- Two of these, 225 mm apart in height, guide the bars that lower a drilling head.
- Datum: lead screw axis (Tr14); x sideways, y to the rear. The screw comes from above and ends inside the upper block.
- Bars: 40 mm, at x ±26, y −38, in bronze bushes 46 mm outside and 32 mm long.
- Back plate: face at y 60. At the block's mid-height, two 6 mm pins project 9 mm, a round one at x −42 and a diamond one at x 42, and M8 screws come through at x ±25.
- Folded cover: 124 mm wide inside, front wall at y −67.5, M5 screws at y −52 and 42 into both sides of the lower block.
- A bellows collar, 104 × 54 mm and centred on the bars, is glued under the lower block.
- Drilling thrust: 900 N upward, 159 mm ahead of the lead screw, which pushes against it.
- Both bars must slide freely without shake.
- Metal dust; 120 a year.

Parallel bores matter most here, so both bush seats are bored in one set-up. The block is milled from 6061-T6 plate, which cuts quickly and keeps the moving carriage light.

Thrust and screw together tip the bars with 900 × 0.159 = 143 N m. Over 225 mm that is 636 N on each block, or 318 N per bush: 318 / (40 × 32) = 0.25 MPa. Stiffness and fit govern, not pressure.

The block is 123.2 × 127 × 40 mm. The bush seats are 32 mm deep and end on a shoulder with a 42 mm hole, so a bush can't be pressed too far and the bar runs 1 mm clear. A 6 mm web stays between the two bores. An 18 mm hole, 25 mm deep from the top, clears the screw, which ends 20 mm down in the upper block. The hole is blind for the lower block's sake: no screw fills it there, and right through it would open 2 mm behind the bellows collar, where metal dust could rise through it to the screw and bars. Below the drill's point 9.6 mm of metal stays, and all 120 blocks are alike.

Pin holes 11 mm deep let the pins seat fully. The width is 0.8 mm under the cover's inside, so the cover slips on and its screws draw the cheeks in. The flat underside takes the bellows.

The part in CadQuery (millimetres):

```python
"""Drill bush block."""

import cadquery as cq

PITCH = {3: 0.5, 4: 0.7, 5: 0.8, 6: 1, 8: 1.25, 10: 1.5, 12: 1.75}
CORE = {3: 2.5, 4: 3.3, 5: 4.2, 6: 5, 8: 6.8, 10: 8.5, 12: 10.2}
BACK_Y = (60, 75)
LIFTER_W = 124
LIFTER_FRONT = -67
BUSH_H = 40
BUSH_L = 32
BLOCK_SCREW_XS = (-25, 25)
BLOCK_DOWEL_XS = (-42, 42)
BLOCK_W = LIFTER_W - 0.8  # the folded housing slips over the blocks, and its screws spring the cheeks onto them
DOWEL_D = 6
HOUSING_SCREW_YS = (-52, 42)
DRILL_BARS = [(-26, -38), (26, -38)]
DRILL_BUSH_D = 46
UP = (0, 0, 1)
RIGHT = (1, 0, 0)
BACK = (0, 1, 0)
ORIGIN = [(0, 0)]


def bores(plane, points, profile):
    """Round cutters that go down from the plane at the points; profile gives their (radius, height) outline."""
    tool = cq.Workplane("XZ").polyline(profile).close().revolve(360, (0, 0, 0), (0, 1, 0)).val()
    return cq.Workplane(plane).pushPoints(points).eachpoint(lambda loc: tool.moved(loc), True)


def blind(plane, points, d, depth):
    """Holes that end in the point of a 118 degree drill."""
    return bores(plane, points, [(0, 0), (d / 2, 0), (d / 2, -depth), (0, -depth - 0.3 * d)])


def tapped(plane, points, m, depth):
    """Blind threads, drilled three pitches deeper."""
    core = CORE[m]
    drilled = depth + 3 * PITCH[m]
    return bores(
        plane,
        points,
        [
            (0, 0),
            (m / 2, 0),
            (m / 2, -depth),
            (core / 2, -depth),
            (core / 2, -drilled),
            (0, -drilled - 0.3 * core),
        ],
    )


def lifter_block(t):
    """A cross member of the lifter, dowelled and screwed to the back plate, and tapped for the housing."""
    block = (
        cq.Workplane("XY")
        .center(0, (LIFTER_FRONT + BACK_Y[0]) / 2)
        .rect(BLOCK_W, BACK_Y[0] - LIFTER_FRONT)
        .extrude(t)
        .edges("|Z and <Y")
        .fillet(6)
    )
    back = cq.Plane(origin=(0, BACK_Y[0], t / 2), xDir=RIGHT, normal=BACK)
    block = block.cut(tapped(back, [(x, 0) for x in BLOCK_SCREW_XS], 8, 17))
    block = block.cut(blind(back, [(x, 0) for x in BLOCK_DOWEL_XS], DOWEL_D, 11))
    for s in (-1, 1):
        side = cq.Plane(origin=(s * BLOCK_W / 2, 0, t / 2), xDir=BACK, normal=(s, 0, 0))
        block = block.cut(tapped(side, [(y, 0) for y in HOUSING_SCREW_YS], 5, 10))
    return block


bars = DRILL_BARS
d = DRILL_BUSH_D

# bored seats with a lead-in
block = (
    lifter_block(BUSH_H)
    .faces(">Z")
    .workplane(origin=(0, 0, BUSH_H))
    .pushPoints(bars)
    .cboreHole(d - 4, d, BUSH_L)
    .faces(">Z")
    .edges("%CIRCLE")
    .edges(cq.selectors.RadiusNthSelector(-1))
    .chamfer(0.5)
)

top = cq.Plane(origin=(0, 0, BUSH_H), xDir=RIGHT, normal=UP)
result = block.cut(blind(top, ORIGIN, 18, 25))  # clears the screw's end, and keeps the underside shut against dust
```
